Plates are stored in a tall lift-out rack on a turntable. At the rear of the rack one upright joins its base to its top, which is also the handle. Two thin side walls, which carry the plates, join them too. A thousand uprights are needed a year.

Measure from the rack's middle. The upright fills the 672.5 mm between the base's upper face and the top's underside. At each end it takes two M4 screws, 22 mm apart across the rack, on a line 82 mm behind the middle. The screws enter by 10 to 10.5 mm. The stored plates reach 76.9 mm behind the middle and must not be touched. There is room back to 92 mm. The shovel that fetches the plates reaches 84 mm behind the middle with a fork, whose two prongs pass the upright on either side, 40 mm apart, and must not touch it.

A full rack weighs 10.7 kg and is lifted by its top. When the turntable starts, it pushes the rack sideways at 0.13 m/s²; the top should sway by less than 0.2 mm.

Lifting is easy: 10.7 kg is 105 N, and the side walls, which hang from the top, carry nearly all of it. Even if the bar had to carry it alone, 77 mm behind the hand, it would bend with 105 x 77 / 373 = 22 MPa, and 6061-T6 yields at about 240 MPa. Sway sets the size. The push is 10.7 x 0.13 = 1.4 N.

I use aluminium flat bar, 35 mm across the rack and 8 mm thick. Sideways, I = 8 x 35³ / 12 = 28,600 mm⁴, which gives 19 N/mm at the top if the foot is rigid. Even with the whole push at the top, that is 0.07 mm. The push acts about 70 mm in front of the bar, so it also twists it, with 1.4 x 70 = 98 N mm. With J = 5,100 mm⁴ and G = 26,000 N/mm² the top turns by 0.0005 rad, which is 0.07 mm more at its front edge, 132 mm ahead of the bar, even without help from the side walls. Together that is 0.14 mm, under the 0.2 mm. The screwed joints will give a little more, and the rest of the allowance is for them.

The 8 mm thickness leaves 2 mm of metal on each side of an M4 thread. It puts the front face 78 mm behind the middle, 1.1 mm clear of the plates. The 35 mm width leaves 2.5 mm to the shovel's fork on each side.

The bar is sawn, then both ends are routed square and to length, because they set how upright the rack stands. The threads are tapped in a jig, 11.5 mm deep.

CAD program (FreeCAD, mm):

```python
"""Cassette spine."""

import FreeCAD as App
import Part
from FreeCAD import Vector

CASSETTE_H = 674
TOP_T = 1.5
SPINE_X, SPINE_W, SPINE_T, SPINE_SCREW_PITCH = -78, 35, 8, 22  # a solid bar, screwed down on the bottom, keeps the cassette from swaying
UP = Vector(0, 0, 1)
DOWN = Vector(0, 0, -1)
PITCH = {2.5: 0.45, 3: 0.5, 4: 0.7, 5: 0.8, 6: 1, 8: 1.25, 10: 1.5}


def blind(point, way, d, depth):
    """A blind hole: d to the depth, then the drill's own diameter and its point."""
    drill, beyond = d - PITCH[d], 3 * PITCH[d]
    hole = Part.makeCylinder(d / 2, depth, point, way)
    core = Part.makeCylinder(drill / 2, depth + beyond, point, way)
    tip = Part.makeCone(drill / 2, 0, 0.3 * drill, point + way * (depth + beyond), way)
    return hole.fuse(core.fuse(tip)).removeSplitter()


SPINE_REAR = SPINE_X - SPINE_T
SPINE_SCREWS = [(SPINE_X - SPINE_T / 2, y) for y in (-SPINE_SCREW_PITCH / 2, SPINE_SCREW_PITCH / 2)]

high = CASSETTE_H - TOP_T
spine = Part.makeBox(SPINE_T, SPINE_W, high, Vector(SPINE_REAR, -SPINE_W / 2, 0))
for x, y in SPINE_SCREWS:
    spine = spine.cut(blind(Vector(x, y, 0), UP, 4, 11.5))
    spine = spine.cut(blind(Vector(x, y, high), DOWN, 4, 11.5))

result = spine
Part.show(result)
```
